- Sits between a spindle's steel hub and its toothed ring, drives the ring, and keeps welding voltage on the hub away from the gears.
- Datum: the hub's lower end.
- Hub: knurled seat of 28.08 mm from 1 to 13 mm up, above a flange of 32 mm.
- Toothed ring: bore 46 mm, from 3 to 13 mm up, driven by a round-ended key 4 x 4 x 8 mm that stands 1.5 mm out.
- A fixed sleeve begins 14 mm up. Flush in its end sits a steel bearing of 32 mm outside, which carries the welding voltage too.
- Torque: 6 N m running, 12 N m when a brake holds.
- Greasy air, some metal dust.
- 3,000 pieces a year.

Insulation and torque together rule out a soft plastic, which would creep under a press fit. Fabric-reinforced phenolic laminate keeps its shape and turns dry from tube.

The bore is 28 mm, pressed on the hub's knurl with 0.08 mm of interference. The outside is 46.08 mm, for the same grip in the ring. That makes a 9 mm wall between hub and ring. At the upper face the bearing comes nearer: it lies 1 mm above the bush, and (46 - 32) / 2 = 7 mm inward of the ring's bore. So dust must bridge 7 mm from steel to steel, still enough for a welder's open-circuit voltage of about 100 V.

Below the ring a flange of 50 mm, 2 mm thick, gives the ring a shoulder to be pressed against. It also stands 9 mm out beyond the hub's flange. The bush ends 13 mm up, flush with the ring and 1 mm below the fixed sleeve.

The key's pocket is 2.5 mm deep and leaves 6.5 mm of wall. At 12 N m, if the press fit gave nothing, the key's straight flank would press with 12 / 0.0218 / (2.5 x 4) = 55 MPa, which laminate bears.

CAD program (CadQuery, mm):

```python
"""Wheel bush."""

import cadquery as cq

LAMINATE_PRESS = 0.08  # interference of every press fit in laminate
WHEEL_W, WHEEL_BORE = 10, 46
HUB_L = 14
HUB_D = 28
HUB_STEP = 1
HUB_FLANGE_T = 1
BUSH_KEY = (4, 8, 2.5, 1.8)
BUSH_FLANGE_D = 50  # between hub and wheel


def half_section(*outline):
    """The half section of a turned piece, from (diameter, height) corners."""
    return cq.Workplane("XZ").polyline([(d / 2, z) for d, z in outline]).close()


def key_seat(key, d, z):
    """The pocket for a key, on +x of a shaft of that diameter, with its middle at that height."""
    w, length, deep, _ = key
    return (
        cq.Workplane("YZ")
        .workplane(offset=d / 2 - deep)
        .center(0, z)
        .slot2D(length, w, 90)
        .extrude(w)
    )


WHEEL_HIGH = HUB_L - HUB_STEP  # heights from the hub's lower end
WHEEL_LOW = WHEEL_HIGH - WHEEL_W
BUSH_SEAT_D = WHEEL_BORE + LAMINATE_PRESS
BUSH_OUTSIDE = [
    (BUSH_SEAT_D - 0.8, WHEEL_HIGH),
    (BUSH_SEAT_D, WHEEL_HIGH - 0.4),
    (BUSH_SEAT_D, WHEEL_LOW),
    (BUSH_FLANGE_D, WHEEL_LOW),
    (BUSH_FLANGE_D, HUB_FLANGE_T),
]
BUSH_INSIDE = [(HUB_D + 1, HUB_FLANGE_T), (HUB_D, HUB_FLANGE_T + 0.5), (HUB_D, WHEEL_HIGH)]
BUSH_KEY_Z = WHEEL_LOW + WHEEL_W / 2

bush = (
    half_section(*BUSH_OUTSIDE, *BUSH_INSIDE)
    .revolve(360, (0, 0), (0, 1))
    .cut(key_seat(BUSH_KEY, WHEEL_BORE, BUSH_KEY_Z))
)

result = bush
```
